This part extends a gearmotor's short output shaft so that it can carry and drive a robot wheel. From the gearbox face outward: the shaft is 4 mm in diameter, less 0.02 mm, and 12 mm long, with a 0.3 mm chamfer at its tip and a flat over its last 8 mm that leaves 3.5 mm; screw heads beside it reach 3.6 mm. A plastic hub seats at 14.4 mm, has 5.3 mm clearance beyond that, and is driven over the 4 mm before it by faces 8.1 mm apart inside a 10.1 mm bore. The wheel's outer face is at 21 mm, where a wave washer for M5 must stay compressed to 0.7 mm under an M4 locking nut with a 10 mm flange. Pupils tighten the nut to 1.2 N m. The wheel brings 20 N at 21 mm and 0.3 N m. Make 6,000 a year, for dry rooms.

Everything is round about one axis, so the part is turned from cold-drawn free-cutting steel, with two flats milled and zinc plating against rust.

The 10 mm tail starts at 4.2 mm, clear of the screw heads. It is reamed to 4 mm for 7.6 mm, and the shaft's chamfer stops on the step to a 3.8 mm drilled end. An M3 set screw bears on the shaft's flat. The bore is plugged during plating, so the fit stays true.

Flats 8 mm apart drive the hub, which seats on the step to the 5.2 mm middle. That middle ends in a shoulder at 21.7 mm. The nut comes up hard on this steel, so its torque can't crush the plastic, and the washer keeps its 0.7 mm.

The thread relief is 3 mm in diameter. At 1.2 N m the nut pulls about 1,500 N, or 212 MPa there, and about half of the torque, 0.6 N m, twists it with 113 MPa in shear. Together they count as 289 MPa, which this steel bears only because the bar is cold-drawn: it then yields at about 400 MPa.

CAD program (build123d, mm):

```python
"""Axle."""

from build123d import *

UP = (Align.CENTER, Align.CENTER, Align.MIN)
DOWN = (Align.CENTER, Align.CENTER, Align.MAX)
SIDES = (-1, 1)  # of the axis, for the two flats
SHEET = 1.5
CHASSIS_W = 130
TRACK = 169
WHEEL_BACK = -5
LEAD_IN = 0.3
SHAFT_D = 4
SHAFT_L = 12
SHAFT_FLAT_L = 8
MOTOR_FRAME_Y = CHASSIS_W / 2 - SHEET
WHEEL_Z = TRACK / 2 - MOTOR_FRAME_Y
HUB_WALL = 1.6
HUB_SKIRT = 7
HUB_SLEEVE_L = 4
HUB_Z = WHEEL_Z + WHEEL_BACK - HUB_SKIRT
SOCKET_D, SOCKET_Z = 10, 4.2  # the axle's tail, which takes the gearmotor's shaft and clears the heads of its screws
SEAT_Z = HUB_Z + HUB_SKIRT - HUB_WALL  # the hub rests here
AXLE_FLATS, FLAT_L = 8, HUB_SLEEVE_L + 0.4  # they drive the hub
BORE_DEEP, BORE_DRILL, BORE_CLEAR = SHAFT_L - 0.2 - SOCKET_Z, 3.8, 0.7  # reamed 4 H7; the shaft's chamfer stops on the step to the drilled end
SET_SCREW_D = 3
SET_SCREW_Z = SHAFT_L - SHAFT_FLAT_L / 2
AXLE_D = 5.2
WASHER_GAP = 0.7
SHOULDER_Z = WHEEL_Z + WASHER_GAP  # the nut comes up hard on this steel shoulder, at 1.2 N m; wheel and hub bear only the wave washer's 300 N, or 8 MPa at the hub's seat
THREAD_D = 4
RELIEF_D = 3
RELIEF_W = 1.5
AXLE_TIP = WHEEL_Z + 14.5
AXLE_CHAMFER = 0.3


def below(x, y, z):
    return Location((x, y, z), (180, 0, 0))


def axle_profile():
    """Radius and z of the turned outline, from the threaded tip to the tail."""
    r, t, s, c = AXLE_D / 2, THREAD_D / 2, SOCKET_D / 2, AXLE_CHAMFER
    return [(t - 0.5, AXLE_TIP), (t, AXLE_TIP - 0.5), (t, SHOULDER_Z), (r, SHOULDER_Z), (r, SEAT_Z), (s - c, SEAT_Z), (s, SEAT_Z - c), (s, SOCKET_Z + c), (s - c, SOCKET_Z)]


with BuildPart() as axle:
    with BuildSketch(Plane.XZ):
        Polygon((0, AXLE_TIP), *axle_profile(), (0, SOCKET_Z), align=None)
        with Locations((RELIEF_D / 2, SHOULDER_Z)):
            Rectangle(THREAD_D, RELIEF_W, align=(Align.MIN, Align.MIN), mode=Mode.SUBTRACT)
    revolve()
    with Locations(*[(side * (AXLE_FLATS / 2 + 1), 0, SEAT_Z) for side in SIDES]):
        Box(2, SOCKET_D, FLAT_L, align=DOWN, mode=Mode.SUBTRACT)
    with Locations(below(0, 0, SOCKET_Z)):
        CounterSinkHole(SHAFT_D / 2, SHAFT_D / 2 + LEAD_IN, BORE_DEEP, 90)
        Hole(BORE_DRILL / 2, BORE_DEEP + BORE_CLEAR)
    with Locations(Location((0, 0, SET_SCREW_Z), (-90, 0, 0))):
        Cylinder(SET_SCREW_D / 2, SOCKET_D, align=UP, mode=Mode.SUBTRACT)

result = axle.part
```
